Behind the display panel of a desk calendar sits a cloth-covered flap, glued to the panel over its whole face. It connects the panel to a folding strut, and binding wires pass through it. This part is the flap's stiffener.

- Datum: the hinge line to the strut, along the flap's lower edge. The wrapped flap ends 59 mm above it, level with the panel's top.
- The hinge gap is 5 mm, half of it taken from this part.
- Cloth 0.25 mm thick wraps it; allow 0.5 mm for the cloth at the top edge and 0.25 mm at each side. The wrapped width is 221 mm.
- Ten wire loops pass through, centred 52.7 mm above the datum, in two groups of five at 8.47 mm pitch. The groups are centred 50.8 mm either side of the middle.
- Each loop is 3.1 mm wide and must swing freely.
- Yearly need: 3,000.

Glued flat to the panel, the flap needs little strength of its own, so 2 mm greyboard does. It starts 2.5 mm above the hinge line, its half of the gap, and stops 0.5 mm under the wrapped top edge. That makes it 56 mm high, and 220.5 mm wide.

The wires decide the holes. At 4.8 mm across they leave about 0.85 mm on each side of a 3.1 mm loop, so the rings can swing as pages go over. Above each hole 3.4 mm of board remains, plus the cloth.

The outline is die-cut. The ten holes are punched later, through flap and panel together once they are glued, because holes made separately would have to be lined up through every layer.

The part in FreeCAD (millimetres):

```python
"""Flap board."""

import FreeCAD as App
import Part
from FreeCAD import Vector

COVER_W = 221
BOARD = 2
CLOTH = 0.25
HINGE_GAP = 5  # between two boards; a square fold takes twice a board and its lining
FLAP_H = 59  # down to its hinge
PITCH, LOOPS = 25.4 / 3, 5
GROUP_X = 6 * PITCH
HOLE_D, HOLE_DOWN = 4.8, 6.3
BOARD_W = COVER_W - 2 * CLOTH
LOOPS_X = [(i - (LOOPS - 1) / 2) * PITCH for i in range(LOOPS)]


def binding_holes(top):
    return [(side * GROUP_X + x, top - HOLE_DOWN) for side in (-1, 1) for x in LOOPS_X]


start = HINGE_GAP / 2
end = FLAP_H - 2 * CLOTH
holes = binding_holes(FLAP_H)

board = Part.makeBox(BOARD_W, end - start, BOARD, Vector(-BOARD_W / 2, start, 0))
drills = [Part.makeCylinder(HOLE_D / 2, BOARD + 2, Vector(x, y, -1)) for x, y in holes]

result = board.cut(drills)
Part.show(result)
```
